An encoder has to be carried behind a motor, in line with its shaft, and come off as one unit. Datum: the carrier's front flange face. Angles are seen from the rear, 90° on top.

- Motor cover: 120 mm face with a 0.5 mm gasket, 88 H7 opening, M4 threads on a 106 circle at 105, 225 and 345°.
- Motor shaft: 10 mm, ending at 25. A 24 mm coupling starts at 16.5; the carrier must be centred before the two meet.
- Encoder: seat at 39, pilot 50 x 3, body 58, three M4 screws from the front on a 42 circle at 112, 232 and 352°.
- Cap: face at 47, with a 0.5 mm gasket before it, 89 across, spigot 67.9 x 4.7, M4 screws on a 78.5 circle at 45, 165 and 285°.
- A key must reach the coupling's clamp screw at 20, from 15°; an M10 x 1 plug closes the way.
- Coolant spray; 3,000 a year.

Centring comes first. The front spigot is 87.98 h7 and 10 mm long. Past the gasket 9.5 mm of it lie in the cover, while shaft and coupling overlap by 8.5 mm, so the spigot enters 1 mm before they meet. The encoder's seat is bored with the part held on that spigot. Play at the spigot can then shift the encoder by at most 0.045 mm.

The body is a pressure die casting in A380: a cone that narrows from the 120 mm flange to the 89 mm cap face, cored from the front to walls of about 3.5 mm. Six pockets are let into the cone. Three leave a straight way for a driver to the flange screws. The other three hold low ribs, 6 mm wide, that lead to the cap's screws.

The plug lies between two pockets, on a spot face 49 mm from the axis. A thicker land behind it gives the M10 thread 5.3 mm of metal.

The model, in FreeCAD:

```python
"""Encoder adapter."""

import math
import FreeCAD as App
import Part
from FreeCAD import Vector

PITCH = {2.5: 0.45, 3: 0.5, 4: 0.7, 6: 1.0, 8: 1.25, 10: 1.0}  # coarse, but for the M10 x 1 plug
CLEAR = {2.5: 2.9, 3: 3.4, 4: 4.5, 6: 6.6}
DRILL_POINT = 118
DIE_STOCK = 0.6
DRAFT = 1.5
LEAD = 0.5  # lead-in chamfers
REGISTER_PLAY = 0.02
GASKET = 0.5
FLANGE_T = 17
HOUSING_L = 177
SLIP = 0.02
REAR_AT = FLANGE_T + HOUSING_L
DRUM_L = 47
COVER_AT = REAR_AT + DRUM_L
COVER_L = 32.5
ADAPTER_AT = COVER_AT + COVER_L + GASKET
ADAPTER_D, ADAPTER_T, CONE_D, CONE_L, WAIST_D, ADAPTER_L = 120, 4, 115, 40, 89, 46.5
POCKETS, POCKET_W, POCKET_D, POCKET_ANGLE, SPINE_W, SPINE_D = 6, 21, 91.4, 45, 6, 101
ADAPTER_PCD, ADAPTER_ANGLE, ADAPTER_SPIGOT_D, ADAPTER_SPIGOT_L, ADAPTER_BORE, WALL = 106, 105, 88, 10, 82, 3.5  # the spigot is in the cover before the coupling meets the shaft
CAP_DEPTH = 8.2
PLUG_WALL = 5.3
PLUG_D = 10
PLUG_ANGLE = 15
PLUG_AT = 294
PLUG_SEAT = 49
PLUG_SINK_D = 15
ENCODER_AT = 313
ENCODER_PILOT_D = 50
ENCODER_PILOT_L = 3
ENCODER_PCD = 42
ENCODER_HOLE = 28
CAP_SPIGOT_D = 68
CAP_PCD = 78.5
SIGNAL_ANGLE = 112
AXIS = Vector(0, 0, 1)


def radial(angle, r, z):
    """A place on the circumference, its z pointing outward."""
    turn = App.Placement(Vector(0, 0, 0), App.Rotation(AXIS, angle))
    return turn * App.Placement(Vector(r, 0, z), App.Rotation(Vector(0, 1, 0), 90))


def polar(shape, radius, count, angle):
    """Copies of a shape, evenly spaced around the axis from angle on."""
    moved = shape.translated(Vector(radius, 0, 0))
    return [moved.rotated(Vector(0, 0, 0), AXIS, angle + i * 360 / count) for i in range(count)]


def taper(length, angle=DRAFT):
    return length * math.tan(math.radians(angle))


def section(*corners):
    """Half the section of a round piece, through corners (radius, z), or (radius, z, fillet) where one is rounded."""
    points = [Vector(c[0], 0, c[1]) for c in corners]
    nodes = []
    for i, corner in enumerate(corners):
        p = points[i]
        if len(corner) == 2:
            nodes.append((p,))
            continue
        radius = corner[2]
        back = (points[i - 1] - p).normalize()
        ahead = (points[(i + 1) % len(points)] - p).normalize()
        half = back.getAngle(ahead) / 2
        reach = radius / math.tan(half)
        middle = p + (back + ahead).normalize() * (radius / math.sin(half) - radius)
        nodes.append((p + back * reach, middle, p + ahead * reach))
    edges = []
    for i, node in enumerate(nodes):
        edges.append(Part.LineSegment(nodes[i - 1][-1], node[0]).toShape())
        if len(node) == 3:
            edges.append(Part.Arc(*node).toShape())
    return Part.Face(Part.Wire(edges))


def turned(*corners, seam=PLUG_ANGLE):
    """A round piece from half its section, its seam at the given angle."""
    return section(*corners).revolve(Vector(0, 0, 0), AXIS, 360).rotated(Vector(0, 0, 0), AXIS, seam)


def point_of(d):
    return d / 2 / math.tan(math.radians(DRILL_POINT / 2))


def drilled(d, depth):
    """A blind hole down from z = 0, with the drill's point."""
    return turned((0, 0), (d / 2, 0), (d / 2, -depth), (0, -depth - point_of(d)))


def core_of(d):
    return round(d - PITCH[d] + 0.001, 2 if d < 3 else 1)


def drill_depth(d, depth):
    return depth + 2 * PITCH[d]


def tapped(d, depth):
    """A blind tapped hole down from z = 0."""
    thread = Part.makeCylinder(d / 2, depth, Vector(0, 0, -depth))
    return thread.fuse(drilled(core_of(d), drill_depth(d, depth))).removeSplitter()


def pocket_bar(width, low):
    """A bar along x that narrows with the draft from the adapter's waist down to low."""
    top, half = CONE_L + 1, width / 2 + 1
    foot = half - taper(top - low)
    profile = Part.makePolygon([Vector(0, -half, top), Vector(0, half, top), Vector(0, foot, low), Vector(0, -foot, low), Vector(0, -half, top)])
    return Part.Face(profile).extrude(Vector(ADAPTER_D / 2, 0, 0))


def spine_outline(inset, z):
    x1, x2, y = ADAPTER_BORE / 2 + 1 + inset, ADAPTER_BORE / 2 + 13 - inset, SPINE_W / 2 - inset
    return Part.makePolygon([Vector(x1, -y, z), Vector(x2, -y, z), Vector(x2, y, z), Vector(x1, y, z), Vector(x1, -y, z)])


def adapter_casting():
    outside, waist, spigot, bore, cone = ADAPTER_D / 2, WAIST_D / 2, ADAPTER_SPIGOT_D / 2 + DIE_STOCK, ADAPTER_BORE / 2, CONE_D / 2
    seat, back = ENCODER_AT - ADAPTER_AT, ADAPTER_L + DIE_STOCK
    ledge, pilot, socket, hole = seat + ENCODER_PILOT_L - 0.5, ENCODER_PILOT_D / 2 - DIE_STOCK, CAP_SPIGOT_D / 2 - DIE_STOCK, ENCODER_HOLE / 2

    # the cone, less six pockets
    wedges = turned((bore + 1, ADAPTER_T - 1), (cone + 0.36, ADAPTER_T - 1), (waist, CONE_L), (bore + 1, CONE_L), seam=POCKET_ANGLE)
    wedges = wedges.cut(polar(pocket_bar(POCKET_W, 1), bore - 5, POCKETS, POCKET_ANGLE))

    # a low rib in every other pocket that leads to one of the cap's screws
    rise = CONE_L - ADAPTER_T
    spine = Part.makeLoft([spine_outline(0, ADAPTER_T - 1), spine_outline(taper(rise), ADAPTER_T - 1 + rise)], True, True)
    spine = spine.common(turned((0, 0), (SPINE_D / 2, 0), (waist, CONE_L), (0, CONE_L)))
    spines = polar(spine, 0, 3, POCKET_ANGLE)

    # the wedges are cored from the front
    hollows = turned((0, -ADAPTER_SPIGOT_L), (cone - WALL + 0.4, -ADAPTER_SPIGOT_L), (cone - WALL - 0.2, ADAPTER_T), (waist - WALL + 2.3, CONE_L - 7, 1), (0, CONE_L - 7), seam=POCKET_ANGLE)
    hollows = hollows.cut(polar(pocket_bar(POCKET_W + 2 * WALL, -ADAPTER_SPIGOT_L - 2), bore - 5, POCKETS, POCKET_ANGLE))
    land, land_from = PLUG_SEAT - PLUG_WALL, PLUG_AT - ADAPTER_AT - PLUG_SINK_D / 2 - 2  # a land behind the plug's thread
    behind = section((land + 0.2, land_from), (cone, land_from), (cone, CONE_L), (land - 0.5, CONE_L))
    behind = behind.translated(Vector(0, -POCKET_W, 0)).extrude(Vector(0, 2 * POCKET_W, 0))
    hollows = hollows.cut(behind.rotated(Vector(0, 0, 0), AXIS, PLUG_ANGLE))

    adapter = turned((0, -ADAPTER_SPIGOT_L), (spigot - 0.25, -ADAPTER_SPIGOT_L), (spigot, -DIE_STOCK), (outside + 0.1, -DIE_STOCK), (outside - 0.1, ADAPTER_T, 1.5), (POCKET_D / 2, ADAPTER_T, 1), (waist, CONE_L), (waist - 0.2, back),
                     (socket + 0.1, back), (socket - 0.1, ledge + DIE_STOCK), (pilot + 0.1, ledge + DIE_STOCK), (pilot, seat + DIE_STOCK), (hole + 0.2, seat + DIE_STOCK), (hole, seat - WALL), (0, seat - WALL))
    inside = turned((0, -ADAPTER_SPIGOT_L), (bore, -ADAPTER_SPIGOT_L), (bore - 1.2, ledge - WALL + 0.5, 1.5), (pilot + WALL + 1, ledge - WALL + 0.5, 1),
                    (pilot + WALL, seat - WALL, 1), (0, seat - WALL), seam=POCKET_ANGLE)
    adapter = adapter.fuse([wedges] + spines).removeSplitter()
    adapter = adapter.cut(inside).cut(hollows)

    # bosses for the cap's screws
    boss = Part.makeCone(4.2 - taper(5.5, 2 * DRAFT), 4.2, 5.5, Vector(0, 0, ledge - 2 - 5.5))
    adapter = adapter.fuse(polar(boss, CAP_PCD / 2, 3, POCKET_ANGLE)).removeSplitter()
    lead = Part.makeCone(1.2, 1.6, CAP_DEPTH, Vector(0, 0, back - CAP_DEPTH))
    return adapter.cut(polar(lead, CAP_PCD / 2, 3, POCKET_ANGLE))  # cored leads for the drill


def adapter_cuts():
    spigot, pilot, socket = (ADAPTER_SPIGOT_D - REGISTER_PLAY) / 2, (ENCODER_PILOT_D + SLIP) / 2, CAP_SPIGOT_D / 2
    seat = ENCODER_AT - ADAPTER_AT
    ledge = seat + ENCODER_PILOT_L - 0.5
    return {"spigot": [(spigot - LEAD, -ADAPTER_SPIGOT_L), (spigot, LEAD - ADAPTER_SPIGOT_L), (spigot, 0)],
            "encoder seat": [(socket + LEAD, ADAPTER_L), (socket, ADAPTER_L - LEAD), (socket, ledge), (pilot + LEAD, ledge), (pilot, ledge - LEAD), (pilot, seat)]}


spigot, seat = adapter_cuts().values()
adapter = adapter_casting()
adapter = adapter.common(turned((0, -ADAPTER_SPIGOT_L), *spigot, (ADAPTER_D, 0), (ADAPTER_D, ADAPTER_L), *seat, (0, seat[-1][1])))

screw = Part.makeCylinder(CLEAR[4] / 2, ADAPTER_T)
adapter = adapter.cut(polar(screw, ADAPTER_PCD / 2, 3, ADAPTER_ANGLE))

encoder_screw = Part.makeCylinder(CLEAR[4] / 2, WALL, Vector(0, 0, ENCODER_AT - ADAPTER_AT - WALL))
adapter = adapter.cut(polar(encoder_screw, ENCODER_PCD / 2, 3, SIGNAL_ANGLE))

cap_screw = tapped(4, CAP_DEPTH).translated(Vector(0, 0, ADAPTER_L))
adapter = adapter.cut(polar(cap_screw, CAP_PCD / 2, 3, POCKET_ANGLE))

plug_place = radial(PLUG_ANGLE, PLUG_SEAT, PLUG_AT - ADAPTER_AT).toMatrix()
sink = Part.makeCylinder(PLUG_SINK_D / 2, PLUG_SINK_D)
plug = Part.makeCylinder(PLUG_D / 2, PLUG_WALL + 2.5, Vector(0, 0, -PLUG_WALL - 2.5))  # M10 x 1
adapter = adapter.cut(sink.transformed(plug_place)).cut(plug.transformed(plug_place))

result = adapter.removeSplitter()
Part.show(result)
```
